In a motor-driven pipette this nut turns between two bearings and moves a lead screw that can't turn. Sizes in mm, heights from the nut's lower end.
- Lead screw: No. 6-32 (3.5 x 0.794), pushing the nut up with 50 N; 17 N mm at the nut; at full stroke the screw's end is only 7 up
- Ball bearings: 5 x 8 x 2.5, inner rings 6 outside, at 0 to 2.5 and 8 to 10.5; the upper one takes the push, and only through its inner ring
- Pinion: 15 teeth, module 0.5, 20°, from 3.2 to 7.7, axis 7.33 away; ratio 15:14
- Housing round the teeth: 8.4 bore
- Speed: up to 1,290 rpm, both ways
- PTFE grease, no upkeep
- 12,000 a year

Nut, gear and both journals in one piece keep the thread true to the bearings and need no joint between them. Brass C360 runs well on a stainless or steel screw and turns, taps and hobs easily.

The part is 10.5 mm long and threaded right through. At full stroke 7 mm is still engaged, or 8.8 turns. At about 4.1 mm² a turn the pressure is 50/(8.8 x 4.1) = 1.4 MPa.

The journals are 5.006 mm, a light press in the bearings, and leave 0.75 mm of wall over the thread. Between them a 5.7 mm shoulder bears on the inner rings alone, since those are 6 mm outside.

The 14 teeth are 4.5 mm wide and carry 17/3.5 = 4.9 N. They stop 0.5 mm short of each bearing, so their 8 mm tips can't rub on the standing outer rings. Their root is 5.75 mm across, just above the shoulder, so the hob runs out freely at both ends.

The part in CadQuery (millimetres):

```python
"""Drive nut."""

import math
import cadquery as cq

MODULE = 0.5
NUT_TEETH = 14
BACKLASH = 0.06
LEAD_D = 3.5
BEARING_BORE = 5
BEARING_H = 2.5
BEARING_Z = 174.5
DECK_Z = 182.5


def gear(teeth):
    """The outline of an involute spur gear, with a tooth on +x."""
    pitch, pressure = MODULE * teeth / 2, math.radians(20)
    base, tip, root = pitch * math.cos(pressure), pitch + MODULE, pitch - 1.25 * MODULE

    def involute(r):
        a = math.acos(min(base / r, 1))
        return math.tan(a) - a

    def half(r):
        return (math.pi * MODULE / 2 - BACKLASH) / pitch / 2 + involute(pitch) - involute(r)

    def at(r, side, k):
        angle = 2 * math.pi * k / teeth + side * half(r)
        return r * math.cos(angle), r * math.sin(angle)

    radii = [base + (tip - base) * (k / 4) ** 1.5 for k in range(5)]
    outline = cq.Workplane("XY").moveTo(*at(root, 1, -1))
    for k in range(teeth):
        outline = (
            outline.lineTo(*at(root, -1, k))
            .lineTo(*at(base, -1, k))
            .spline([at(r, -1, k) for r in radii[1:]], includeCurrent=True)
            .lineTo(*at(tip, 1, k))
            .spline([at(r, 1, k) for r in radii[-2::-1]], includeCurrent=True)
            .lineTo(*at(root, 1, k))
        )
    return outline.close()


NUT_L, NUT_SHOULDER = DECK_Z + BEARING_H - BEARING_Z, 5.7

shoulder = (
    cq.Workplane("XY", origin=(0, 0, BEARING_H))
    .circle(NUT_SHOULDER / 2)
    .extrude(NUT_L - 2 * BEARING_H)
)
teeth = gear(NUT_TEETH).extrude(NUT_L - 2 * BEARING_H - 1).translate((0, 0, BEARING_H + 0.5))

nut = (
    cq.Workplane("XY")
    .circle(BEARING_BORE / 2 + 0.003)
    .extrude(NUT_L)
    .edges("%CIRCLE")
    .chamfer(0.2)
    .union(shoulder)
    .union(teeth)
    .cut(cq.Workplane("XY").circle(LEAD_D / 2).extrude(NUT_L))
)

result = nut
```
